Four legs carry a 21.5 kg drone, and each needs a fitting to join it to the level underside of the body plate. The datum is the point where the leg's axis meets that underside.

- The leg is an 18 mm tube leaning 23.5° from the vertical. Its end lies 9.9 mm from the datum, along its axis.
- It has a 3.2 mm cross hole, fore and aft, 34 mm from the datum.
- The plate is 3 mm thick, with 3.4 mm holes for M3 screws from above, 18 mm apart across the craft and 27 mm along it, centred on the datum.
- A tray also holds the leg lower down. In a hard landing this fitting takes 290 N along the leg and 260 N across it.
- The leg must come out for replacement.
- 600 a year; wet grass and dust.

All the angle goes into this piece, so that plate and leg stay plain. It is milled from 6061: boss, bore and flange from below, then the slanted face and its threads with the piece tilted in soft jaws.

The 18.1 mm bore is 36 mm deep and closed at the top. The leg's end bears on that floor, about 5.5 mm thick at its thinnest, so the 290 N doesn't hang on the cross bolt. The bolt, 24 mm from the leg's end, only keeps the leg in and stops it turning.

Under the side load the leg bends and bears hardest at the bore's mouth, 46 mm from the datum, which makes 260 x 0.046 = 12 N m. A flange of 30 by 36 mm spreads this and takes the four screws outside the boss. The two screws farthest from the edge on which it tips are 25 mm away and pull about 12 / 0.025 / 2 = 240 N each, which is little for an M3. The boss is 23 mm square with large corner radii. Its flats are 2.45 mm thick at the bore and give the bolt's head and nut a square seat.

The model, in build123d:

```python
"""Leg socket. The origin is the datum; z runs up along the leg, and x outward."""

import math
from collections import namedtuple
from build123d import *

ARM_Z = 420
PLATE_T, FRAME_H = 3, 43
FLOOR_Z = ARM_Z - FRAME_H / 2
BELLY_Z = FLOOR_Z - PLATE_T
SKID_Z = 15
SPLAY = 23.5
LEG_BORE = 18.1
LEG_START = 10
LEG_L = 395
LEG_BOSS, LEG_BOSS_L, LEG_FLANGE, LEG_FLANGE_Z, LEG_BOLT_Z, LEG_SOCKET_SCREWS = 23, 46, (30, 36), -11, -34, (18, 27)
SIN, COS = math.sin(math.radians(SPLAY)), math.cos(math.radians(SPLAY))
LEG_TOP = (BELLY_Z - SKID_Z) / COS  # along the leg, from the skid to the bottom plate
PITCH = {2.5: 0.45, 3: 0.5, 4: 0.7, 5: 0.8}
BASE = (Align.CENTER, Align.CENTER, Align.MIN)
TOP = (Align.CENTER, Align.CENTER, Align.MAX)
Bore = namedtuple("Bore", "at along d depth kind blind sink", defaults=("drill", False, 0))


def corners(width, length, x=0, y=0):
    return [(x + i * width / 2, y + j * length / 2) for i in (-1, 1) for j in (-1, 1)]


def drill(holes):
    """Cuts the holes into the part being built. A blind thread's core hole goes three pitches deeper."""
    for hole in holes:
        with Locations(Plane(hole.at, z_dir=hole.along)):
            Cylinder(hole.d / 2, hole.depth, align=BASE, mode=Mode.SUBTRACT)
            if hole.kind == "tap" and hole.blind:
                Cylinder((hole.d - PITCH[hole.d]) / 2, hole.depth + 3 * PITCH[hole.d], align=BASE, mode=Mode.SUBTRACT)
            if hole.sink:
                Cone(hole.sink / 2, hole.d / 2, (hole.sink - hole.d) / 2, align=BASE, mode=Mode.SUBTRACT)


LEVEL = Plane((0, 0, 0), x_dir=(COS, 0, -SIN), z_dir=(SIN, 0, COS))  # the level, as a leg's pieces see it
PLUMB = tuple(-LEVEL.z_dir)
LEG_SOCKET_HOLES = [*(Bore(tuple(LEVEL.from_local_coords((x, y, 0))), PLUMB, 3, 6.5 if x < 0 else 10, "tap", x < 0) for x, y in corners(*LEG_SOCKET_SCREWS)),
                    Bore((0, -LEG_BOSS / 2, LEG_BOLT_Z), (0, 1, 0), 3.2, LEG_BOSS)]

with BuildPart() as socket:
    with BuildSketch(Plane.XY.offset(LEG_FLANGE_Z)):
        RectangleRounded(*LEG_FLANGE, 4)
    extrude(amount=25)
    split(bisect_by=LEVEL, keep=Keep.BOTTOM)
    with BuildSketch(Plane.XY.offset(-LEG_BOSS_L)):
        RectangleRounded(LEG_BOSS, LEG_BOSS, 8.5)
    extrude(amount=LEG_BOSS_L + LEG_FLANGE_Z)
    with Locations((0, 0, LEG_START + LEG_L - LEG_TOP)):
        Cylinder(LEG_BORE / 2, LEG_BOSS_L, align=TOP, mode=Mode.SUBTRACT)
    drill(LEG_SOCKET_HOLES)

result = socket.part
```
